Air for a drone's cooling passes through an opening in each slanting cheek of its plastic nose. Please design the cover that closes that opening to fingers and stones but lets the air through.

Measure from the middle of the seat in the cheek, x pointing rearward. The seat is a flat recess 1 mm deep and 70.4 mm high, running from x = -16.2 to 17.4 at its floor. Its walls run fore and aft, not square to the floor, so they lean forward and at its mouth it runs from x = -17.46 to 16.14. A round land of 18.6 mm diameter, centred at x = -15 at the floor, stands up in it with the same lean and must stay free. The opening behind is 50 mm high and runs from about x = 1 to 14. A water-repellent mesh, 49 x 5 mm, will be stuck to the cover's back. The cover is bonded in and carries no load. It sees sun, rain and -20 to 50 °C; 8,000 a year, the same piece for left and right.

This is a flat plate, 32 x 70 mm with 3 mm corners, which leaves 0.2 mm of play to the seat above, below and in front. Behind, it has 1.4 mm at the seat's floor but only 0.14 mm at the mouth, where the rear wall leans over; it still goes in, but must not grow rearward. A 19 mm round bite in its front edge clears the land. Plate and bite are symmetrical about the middle height, so one moulding fits both cheeks.

I make it in PC-ABS, which bonds well to a plastic nose, and mould it flat in two plates without slides. It is 1.4 mm thick in a 1 mm recess, so it stands 0.4 mm proud.

One slot lets the air in, 1.8 mm wide and 44 mm high, at x = 11. There it lies wholly over the opening, and the 49 x 5 mm mesh covers it with at least 1.6 mm all round for its adhesive. The slot keeps out fingers and stones; water and fine grit are left to the mesh. It passes 1.8 x 44 = 79 mm² at most.

The model, in CadQuery:

```python
"""Vent cover."""

import cadquery as cq

VENT = (32, 70)
VENT_T = 1.4
VENT_SLOT_X = 11


vent_outline = (
    cq.Workplane("XY")
    .box(VENT[0], VENT[1], VENT_T, centered=(True, True, False))
    .edges("|Z")
    .fillet(3)
    .cut(cq.Workplane("XY").center(1 - VENT[0] / 2, 0).circle(19 / 2).extrude(VENT_T))
)

slot = cq.Workplane("XY").center(VENT_SLOT_X, 0).slot2D(44, 1.8, 90).extrude(VENT_T)

cover = vent_outline.cut(slot)

result = cover
```
